- A piston rod, 7.94 in diameter, slides through this part 16 mm each way, 5,000 times a minute, in oiled air at 6 bar.
- Datum: the front wall of the piston's chamber, z forward.
- Seat: a 12 bore in the steel cylinder, from z = 0 to a shoulder at 38. A rod wiper, 3 thick, fills z = 35 to 38. Everything goes in from the chamber side.
- A rubber ring, 15 inside and 3 thick, lies against the chamber wall and cushions the piston if it overruns. This part must keep it in place, and the piston must never touch metal here.
- The rod presses sideways with up to 42 N at the front end.
- Little air should leak along the rod.
- 300 a year.

Guiding and sealing both gain from length here, so the bush uses nearly all of its seat. It runs 34.5 forward and stops 0.5 short of the wiper. With the flange that gives 36.5 of bearing on an 8 mm rod, over four diameters, and a long narrow path for the leaking air.

I turn it from phosphor bronze, which runs well on a hardened rod with oil in the air. Seat and bore are cut in one chucking so that the rod stays true to the cylinder. The outside is 12.04 for a press fit. Pressing closes the bore by about 0.02, which leaves roughly 0.04 of running play.

The flange at the chamber end is 2 thick and dovetailed, from 15 at the wall to 15.8 at its face. The rubber ring stretches over it and can't slip off. The ring stands 1 mm proud, so the piston meets rubber first.

The model, in CadQuery:

```python
"""Rod bush. The front buffer is stretched over its dovetailed flange."""

import cadquery as cq

WIDE_PRESS = 0.04
EDGE = 0.3
LEAD = 0.5
TRAVEL_BACK = 7.5
TRAVEL_OUT = 12.5
CYLINDER_L = 72.2
DRIVE_L = 7
BUFFER_CORD = 3
FRONT_BUFFER_BORE = 15
ROD_D = 8
ROD_BUSH_D = 12
ROD_FLANGE_D = 15.8
ROD_FLANGE_T = 2
WIPER_L = 3
WIPER_STOP_L = 1.2
CHAMBER_L = DRIVE_L + TRAVEL_BACK + TRAVEL_OUT + 2 * BUFFER_CORD

WIPER_STOP_Z = CYLINDER_L - WIPER_STOP_L
ROD_BUSH_L = WIPER_STOP_Z - CHAMBER_L - WIPER_L - LEAD
ROD_BUSH_SECTION = [
    (ROD_FLANGE_D / 2, -ROD_FLANGE_T),
    (FRONT_BUFFER_BORE / 2, 0),
    ((ROD_BUSH_D + WIDE_PRESS) / 2, 0),
    ((ROD_BUSH_D + WIDE_PRESS) / 2, ROD_BUSH_L - LEAD),
    ((ROD_BUSH_D + WIDE_PRESS) / 2 - LEAD, ROD_BUSH_L),
    (ROD_D / 2 + EDGE, ROD_BUSH_L),
    (ROD_D / 2, ROD_BUSH_L - EDGE),
    (ROD_D / 2, -ROD_FLANGE_T + LEAD),
    (ROD_D / 2 + LEAD, -ROD_FLANGE_T),
]

bush = cq.Workplane("XZ").polyline(ROD_BUSH_SECTION).close().revolve(360, (0, 0, 0), (0, 1, 0))

result = bush
```
